The last wheel of a greased toy gearbox has to bring the drive out through the wall of its box, turning at 12/28 of the speed of a 12-tooth pinion (module 0.5, 20 degrees, shifted out by 0.3) whose axis lies 10 mm away. Measured along the output axis from the wall's inner face, the wall is 1.5 mm thick with a bearing hole of 7.05 mm; inside, a rib starts at 2.8 mm, the pinion reaches from 2.8 to 6.5 mm, another gear's pinion, 7.3 mm across, ends at 6.0 mm, and a 2 mm steel spindle that must turn with the wheel, straight-knurled over its last 5 mm, ends at 0.3 mm. Outside, a cross-shaped stub, 4.7 mm across with 1.8 mm arms, starts at 1.8 mm, and the hub of a bevel pinion on it needs a stop at 9.7 mm; a stall gives 108 N mm, and 100,000 are needed a year.

Wheel, bearing journal and socket are one acetal moulding, so no joint between them has to carry the torque. The ratio gives 28 teeth, shifted in by 0.3.

The force at the teeth is 108 / 7 = 15.4 N. Between the neighbour's pinion and the rib there is 3.2 mm. I use 2.8 mm, which gives 15.4 / (2.8 x 0.5 x 0.3) = 37 MPa, against about 65 for acetal.

A 7.6 mm shoulder stops 0.15 mm short of the wall and limits end play. The journal is 6.85 mm across in the 7.05 mm hole, and its end is the stop for the bevel pinion. Its cross socket is 8 mm deep. The mouth has 0.07 mm of play and the draft narrows it, so the stub starts easily and is gripped further in.

From the other side a blind hole, 1.98 mm across and 5.7 mm deep, is pressed on the spindle. A web of 1.9 mm parts the two. The gate lies in a ring recess 0.6 mm deep, outside the neighbour's pinion, so its pip can't rub.

The part in FreeCAD (millimetres):

```python
"""Output gear. z = 0 is the wheel's back, 5.9 mm inside the wall's inner face; +z points out through the wall."""

import FreeCAD as App
import Part
from FreeCAD import Vector
from math import acos, cos, pi, radians, sin, sqrt, tan

PITCH = 8
GAP = 0.2  # between neighbouring bricks of the toy's kit
THICK = PITCH - GAP
SOCKET = 4.84  # the room for a stud under those bricks; the box's wall follows from it
LEAD_IN = 0.2
WALL = (THICK - SOCKET) / 2
AXLE, ARM = 4.7, 1.8
DRAFT, POCKET_DRAFT = 0.6, 1.5
PRESSURE, SHIFT, BACKLASH = radians(20), 0.3, 0.2  # shift and backlash in modules
FINE = 0.5
WHEEL = 28
WHEEL_W = 1.8
PINION_W = 2.9
END_PLAY = 0.1
OUTPUT_W = 2.8
SPINDLE = 2
SPINDLE_L = 28
SPINDLE_GRIP = 0.02
JOURNAL = 6.85
FLANGE = 7.6
PIP_ROOM = 0.6
WEB_RECESS = 10.4  # outer diameter of the ring recess in the wheel's back, where the gate lies
BOX_STUDS = (7, 4)
SEAM = 22.4
BOX_Y = (BOX_STUDS[1] * PITCH - GAP) / 2
OUT_Z = 12.2
COUPLING_END = 24
GEAR_3_Y = 3.6
GEAR_5_Y = GEAR_3_Y + WHEEL_W + PINION_W + END_PLAY


def cross(less, z):
    """Section of a cross axle at height z; a negative less widens it into a bore with play."""
    r, w = (AXLE - less) / 2, (ARM - less) / 2
    x = sqrt(r**2 - w**2)
    arm = [
        Part.LineSegment(Vector(w, -w, z), Vector(x, -w, z)).toShape(),
        Part.Arc(Vector(x, -w, z), Vector(r, 0, z), Vector(x, w, z)).toShape(),
        Part.LineSegment(Vector(x, w, z), Vector(w, w, z)).toShape(),
    ]
    return Part.Wire([edge.rotated(Vector(0, 0, 0), Vector(0, 0, 1), 90 * k) for k in range(4) for edge in arm])


def turned(points):
    """A solid of revolution about z from its (radius, z) corners."""
    corners = [Vector(r, 0, z) for r, z in points]
    profile = Part.Face(Part.makePolygon(corners + corners[:1]))
    return profile.revolve(Vector(0, 0, 0), Vector(0, 0, 1), 360)


def post(z, d, height):
    """A drafted round boss that narrows from z to z + height."""
    return Part.makeCone(d / 2, d / 2 - height * tan(radians(DRAFT)), height, Vector(0, 0, z))


def polar(r, angle):
    return Vector(r * cos(angle), r * sin(angle), 0)


def flank(module, teeth, shift):
    """(radius, half the tooth's angle) at the root, at the involute's start and middle, and at the tip."""
    pitch_r = module * teeth / 2
    base, root, tip = pitch_r * cos(PRESSURE), pitch_r - module * (1.25 - shift), pitch_r + module * (1 + shift)
    half = (pi / 2 + 2 * shift * tan(PRESSURE) - BACKLASH / 2) / teeth + tan(PRESSURE) - PRESSURE
    start = max(base, root + 0.2 * module)
    lean = [acos(base / r) for r in (start, (start + tip) / 2, tip)]
    curve = [(base / cos(a), half - tan(a) + a) for a in lean]
    return [(root, curve[0][1] + 0.05 * module / root)] + curve


def spur(module, teeth, shift):
    """A spur gear's outline, with a tooth on +x."""
    side, step = flank(module, teeth, shift), 2 * pi / teeth
    edges = []
    for k in range(teeth):
        rise = [polar(r, k * step - a) for r, a in side]
        fall = [polar(r, k * step + a) for r, a in side]
        edges.append(Part.Arc(*rise[1:]).toShape())
        edges.append(Part.LineSegment(rise[3], fall[3]).toShape())
        edges.append(Part.Arc(*fall[:0:-1]).toShape())
        gap = [fall[1], fall[0]] + [polar(r, (k + 1) * step - a) for r, a in side[:2]]
        edges += [Part.LineSegment(a, b).toShape() for a, b in zip(gap, gap[1:])]
    return Part.Face(Part.Wire(edges))


def web_recess(land):
    """A ring sunk into a wheel's back, z = 0, between its thrust land and its rim."""
    lean = PIP_ROOM * tan(radians(POCKET_DRAFT))
    return turned([(land / 2, 0), (WEB_RECESS / 2, 0), (WEB_RECESS / 2 - lean, PIP_ROOM), (land / 2 + lean, PIP_ROOM)])


THRUST_WALL = BOX_Y - WALL - (SEAM - OUT_Z + FLANGE / 2) * tan(radians(DRAFT))
REAR_THRUST = THRUST_WALL - 1.5 * END_PLAY


def coupling(start, thrust):
    """A cross socket whose outside runs in the box's wall; z = 0 lies at start from the box's middle."""
    shoulder, end = thrust - start, COUPLING_END - start
    narrowing = 2 * PITCH * tan(radians(DRAFT))
    socket = Part.makeLoft([cross(-0.07, end), cross(-0.07 + narrowing, end - PITCH)], True, True)
    return post(shoulder, JOURNAL, end - shoulder).cut(socket)


def spindle_seat(start):
    """The blind hole that is pressed on the spindle's end, with a lead-in."""
    r, depth = (SPINDLE - SPINDLE_GRIP) / 2, SPINDLE_L / 2 + 0.1 - start
    return turned([(0, 0), (r + LEAD_IN, 0), (r, LEAD_IN), (r, depth), (0, depth)])


part = spur(FINE, WHEEL, -SHIFT).extrude(Vector(0, 0, OUTPUT_W))
part = part.fuse(post(OUTPUT_W, FLANGE, REAR_THRUST - GEAR_5_Y - OUTPUT_W))
part = part.fuse(coupling(GEAR_5_Y, REAR_THRUST)).removeSplitter()
part = part.cut(spindle_seat(GEAR_5_Y))
part = part.cut(web_recess(JOURNAL))

result = part
Part.show(result)
```
